This tray closes the underside of a car wash's bridge on each side of its pivot. One of the two also holds a downward-looking distance sensor.

- Datum: centre line of the front cross tube (y = 0, rearward positive) and the tray's own middle (x = 0).
- Cross tubes: 120.65 mm wide, centred at y = 0 and 390, undersides level. M5 threads at x = ±170, y = 0 and 360.
- The front panel's folded edge ends at y = −115; the next tray starts at y = 392.
- Sensor: M30 barrel with a 40 mm head below and a nut above, at x = 0, y = 125; 0.15 kg.
- Load: splash from the jets below.
- Environment: wet, detergents.
- Both positions should take the same piece; 400 a year.

Nothing heavier than splash and a small sensor acts on the tray, so a flat plate is enough. It is laser-cut from 1.52 mm galvanised sheet and powder-coated, without a fold.

It measures 396 × 498 mm, from y = −110 to 388, and leaves 5 mm to the front panel's edge and 4 mm to the next tray. The tubes support it on both sides of a 269 mm gap, which keeps thin sheet from drumming much. Four 6 mm holes give the M5 screws half a millimetre of play all round.

The 30.5 mm hole lies between the tubes, where the sensor's barrel and nut have room above. The outline is symmetrical about its middle, so one piece serves left and right. On the side without a sensor the open hole, of 7 cm², would let splash up into the bridge. A bought EPDM rubber plug for a 30.5 mm hole, pushed in from below, closes it there and withstands the detergents; the tray stays a single part.

CAD program (CadQuery, mm):

```python
"""Front tray. Here y counts from the bridge's front face, 135 ahead of the front cross tube's centre line; the top lies at z = 0, against the tubes."""

import cadquery as cq

T_HOOD = 1.52
FRONT_Y = 135
MID_Y = 525
SHOULDER = 20
FRONT_TRAY_W = 396
FRONT_TRAY_SCREWS = [(x, y) for x in (-170, 170) for y in (FRONT_Y, MID_Y - 30)]
FRONT_SONAR_Y = 260

y0, y1 = SHOULDER + 5, MID_Y - 2

result = (
    cq.Workplane("XY")
    .moveTo(0, (y0 + y1) / 2)
    .rect(FRONT_TRAY_W, y1 - y0)
    .extrude(-T_HOOD)
    .edges("|Z")
    .fillet(6)
    .pushPoints(FRONT_TRAY_SCREWS)
    .hole(6)
    .pushPoints([(0, FRONT_SONAR_Y)])
    .hole(30.5)  # for the sensor; on the other side a push-in plug closes it
)
```
